A mower's engine drives a 1,000 W generator by a section Z V-belt. Design the pulley on the generator.

- The engine pulley has a pitch diameter of 112 and turns at 2,800 rpm; the generator should run at about 5,000 rpm and takes 2.5 N m.
- Datum is the shoulder on the generator shaft. From there the shaft hangs down 28 and is 15 in diameter, with a 5 × 5 × 20 key at mid-length.
- The belt's middle plane is 20 below the shoulder.
- The shaft's end has no thread.
- The generator is lowered into place with the pulley already on it, through an opening 72 wide.

It runs in a closed but dusty housing. Yearly need: 600.

The speeds give the size: 112 × 2,800 / 5,000 = 62.7, so the pitch diameter is 63. The rim is then 67, which passes the 72 opening. At this diameter a section Z groove has a 34 degree angle; it is 9 deep in a 16 wide rim.

The pulley is as long as the shaft, 28. The rim sits at the lower end, so its middle is 20 from the shoulder. The 34 hub above it leaves room for an M6 set screw, which holds the pulley endwise because the shaft has no end thread. The screw sits opposite the keyway.

The load is small: 2.5 N m puts only 330 N on the key. Free-cutting steel is strong enough and quick to turn. The bore is 15.03, the keyway is broached through, and the part is zinc plated.

The model, in CadQuery:

```python
"""Generator pulley. Origin: the middle of its lower end, z up; the shaft's shoulder is at z = 28."""

from math import radians, tan
import cadquery as cq

EDGE = 0.5  # lead-in chamfer of turned pieces
SLIP = 0.03
GENERATOR_SHAFT_D = 15
GENERATOR_KEY = 5
BELT_ABOVE = 2
GROOVE_DEPTH, GROOVE_PITCH_W, PULLEY_W = 9, 8.5, 16  # ISO 4183 section Z
ENGINE_PULLEY, GENERATOR_PULLEY = 112, 63  # pitch diameters
GROOVE_ANGLE = {ENGINE_PULLEY: 38, GENERATOR_PULLEY: 34}
GENERATOR_BORE = GENERATOR_SHAFT_D + SLIP
GENERATOR_PULLEY_HUB, GENERATOR_PULLEY_L, SET_SCREW_Z = 34, 28, 22


def sleeve(d, bore, length):
    return cq.Workplane("XY").circle(d / 2).circle(bore / 2).extrude(length).edges("%CIRCLE").chamfer(EDGE)


def keyway(bore, width, depth, length):
    """A broached keyway toward +x, from z = 0."""
    return cq.Workplane("XY").box(bore / 2 + depth, width, length, centered=(False, True, False))


def groove_width(pitch_d, above_pitch):
    return GROOVE_PITCH_W + 2 * above_pitch * tan(radians(GROOVE_ANGLE[pitch_d] / 2))


def pulley(pitch_d, hub_d, length, bore, key):
    rim, mid = pitch_d + 2 * BELT_ABOVE, PULLEY_W / 2
    top, floor = groove_width(pitch_d, BELT_ABOVE) / 2, groove_width(pitch_d, BELT_ABOVE - GROOVE_DEPTH) / 2
    groove = (
        cq.Workplane("XZ")
        .polyline([
            (rim / 2, mid - top),
            (rim / 2, mid + top),
            (rim / 2 - GROOVE_DEPTH, mid + floor),
            (rim / 2 - GROOVE_DEPTH, mid - floor),
        ])
        .close()
        .revolve(360, (0, 0, 0), (0, 1, 0))
    )
    return (
        sleeve(rim, hub_d - 4, PULLEY_W)
        .union(sleeve(hub_d, bore, length))
        .cut(groove)
        .cut(keyway(bore, key, key / 2, length))
    )


set_screw_hole = cq.Workplane("YZ", origin=(0, 0, SET_SCREW_Z)).circle(6 / 2).extrude(-GENERATOR_PULLEY_HUB)

result = pulley(
    GENERATOR_PULLEY, GENERATOR_PULLEY_HUB, GENERATOR_PULLEY_L, GENERATOR_BORE, GENERATOR_KEY
).cut(set_screw_hole)
```
